A small gearmotor rocks a rubber flap through a crank, a link and a rocker. One of these joins the link to the crank, another joins it to the rocker.

- Stack along the axis, from the link's outer face: link 3 mm, gap 1.5 mm, plate 8 mm.
- The plate has a reamed 12 mm hole. The link has a polymer bush, bore 12 mm, and turns on the pin. The bush's flange, 1 mm thick, lies in the gap.
- Behind the crank's plate only 7 mm is free, because screw heads pass there. The link's side is open.
- Load: 10 N·m on a 25 mm crank gives 400 N, and perhaps 1.2 kN for a moment near dead centre.
- Half a cycle a second, in dust and spray.
- It must come out for service with simple tools.
- 600 a year.

The holes set the diameter, and strength isn't in question. At 1.2 kN the link's middle is 3 mm from the plate, so the pin bends with 3,600 N·mm and sees 21 MPa. I turn it from C45, which wears well in the bush, and zinc plate it. The shank is 11.95 mm, a sliding fit.

A head 18 mm across and 2.5 mm thick holds the link's side, where there is room. The other end gets a groove for a standard 9 mm retaining clip, which a screwdriver removes.

The groove starts 12.8 mm under the head. The stack is 12.5 mm, which leaves 0.3 mm at the clip. The bush's flange leaves another 0.5 mm in the gap, so the joint has 0.8 mm of end play and can't bind. The pin ends 16 mm under the head, which is 3.5 mm past the plate, or 4 mm when the link is pushed against the plate, so at least 3 mm of the free room is left. A 0.6 mm chamfer leads it into the bush.

CAD program (build123d, mm):

```python
"""Crank pin."""

from build123d import *

LINK_T = 3
PIN_D = 12
CLIP_D = 9
CLIP_GROOVE = 1.15
CLIP_PLAY = 0.3
LINK_GAP = 1.5
CRANK_T = 8


def turn(profile, mode=Mode.ADD):
    """Revolves (diameter, z) points about z in the piece being built; a third number chamfers that corner."""
    flat, points = [Vector(p[0] / 2, 0, p[1]) for p in profile], []
    for k, p in enumerate(profile):
        points += [flat[k] + (flat[(k + j) % len(flat)] - flat[k]).normalized() * p[2] for j in (-1, 1)] if len(p) > 2 else [flat[k]]
    revolve(Face(Wire.make_polygon(points)), Axis.Z, mode=mode)


CRANK_GRIP = CRANK_T + LINK_GAP + LINK_T
grip = CRANK_GRIP

d, groove = PIN_D - 0.05, -grip - CLIP_PLAY
with BuildPart() as pin:
    turn([(0, 2.5), (18, 2.5, 0.5), (18, 0), (d, 0), (d, groove), (CLIP_D, groove), (CLIP_D, groove - CLIP_GROOVE), (d, groove - CLIP_GROOVE), (d, groove - 3.2, 0.6), (0, groove - 3.2)])

result = pin.part
```
